The rear cover of a servo motor shuts in its encoder, and oil mist and splashes must stay out. Design the seal between cover and motor. 3,000 a year.

Positions are from the motor's axis.
- The joint's outline is a cross: two bars of 129 × 79 mm laid over a disc of 124 mm diameter.
- The cover's rim has the same shape, 130 mm across, with a wall 3 mm thick.
- Both faces are flat. Four pairs of bosses inside the joint meet when the screws are tight and hold the faces 1.6 mm apart.
- The motor's bosses stand at (±24, ±50) and are 8.8 mm wide at the foot.
- The cover is opened in service, often with the motor lying on its side, so the seal has to stay in place by itself.
- Oil, and up to about 100 °C.

Both faces are flat and the gap is fixed, so a flat gasket will do, cut from sheet on a steel-rule die. Nitrile rubber stands the oil; the heat is near its limit.

The sheet is 2 mm thick. When the bosses meet at 1.6 mm it is squeezed by 20%, however hard the screws are tightened.

The band follows the cross-shaped outline and is 3.1 mm wide, a little more than the cover's wall, so its inner edge reaches past the rim. A band this narrow would slip out of place with the motor on its side. Four ears therefore reach inward, each with a 9.1 mm eye that drops over one of the motor's bosses. The eye clears the boss's 8.8 mm foot, so the gasket lies flat.

The part in FreeCAD (millimetres):

```python
"""Cover gasket."""

import FreeCAD as App
import Part
from FreeCAD import Vector

HOUSING_HALF = 64.5
ARM_HALF = 39.5
CORE_R = 62
COVER_SCREW_X = 24
COVER_SCREW_Y = 50
EDGE_R = 1
GASKET_T = 2
GASKET_W = 3.1
GASKET_EYE = 9.1


def corners(x, y):
    return [(x, y), (-x, y), (-x, -y), (x, -y)]


COVER_SCREWS = corners(COVER_SCREW_X, COVER_SCREW_Y)


def upright_edges(shape):
    return [e for e in shape.Edges if e.BoundBox.ZLength > GASKET_T / 2]


def reach(edge):
    return max(abs(edge.CenterOfMass.x), abs(edge.CenterOfMass.y))


def cross(half, core_r, inset=0):
    """The motor's cross-shaped outline, as a plate of the gasket's thickness."""
    a = half - inset
    b = ARM_HALF - inset
    plate = Part.makeBox(2 * a, 2 * b, GASKET_T, Vector(-a, -b, 0))
    plate = plate.fuse([
        Part.makeBox(2 * b, 2 * a, GASKET_T, Vector(-b, -a, 0)),
        Part.makeCylinder(core_r - inset, GASKET_T),
    ]).removeSplitter()
    plate = plate.makeFillet(3 + inset, [e for e in upright_edges(plate) if reach(e) < a - 1])
    return plate.makeFillet(EDGE_R + 2 * bool(inset), [e for e in upright_edges(plate) if reach(e) > a - 1])


gasket = cross(HOUSING_HALF, CORE_R).cut(cross(HOUSING_HALF, CORE_R, GASKET_W))

# ears that locate it on the bosses
ear_r = GASKET_EYE / 2 + GASKET_W
ear_l = HOUSING_HALF - COVER_SCREW_Y - 1
sides = Part.makePolygon([
    Vector(ear_r, 0, 0),
    Vector(ear_r, ear_l, 0),
    Vector(-ear_r, ear_l, 0),
    Vector(-ear_r, 0, 0),
])
nose = Part.Arc(Vector(-ear_r, 0, 0), Vector(0, -ear_r, 0), Vector(ear_r, 0, 0)).toShape()
ear = Part.Face(Part.Wire(sides.Edges + [nose])).extrude(Vector(0, 0, GASKET_T))
ear = ear.cut(Part.makeCylinder(GASKET_EYE / 2, GASKET_T))

ears = []
for x, y in COVER_SCREWS:
    turn = App.Rotation(Vector(0, 0, 1), 0 if y > 0 else 180)
    ears.append(ear.transformed(App.Placement(Vector(x, y, 0), turn).toMatrix()))

result = gasket.fuse(ears).removeSplitter()
Part.show(result)
```
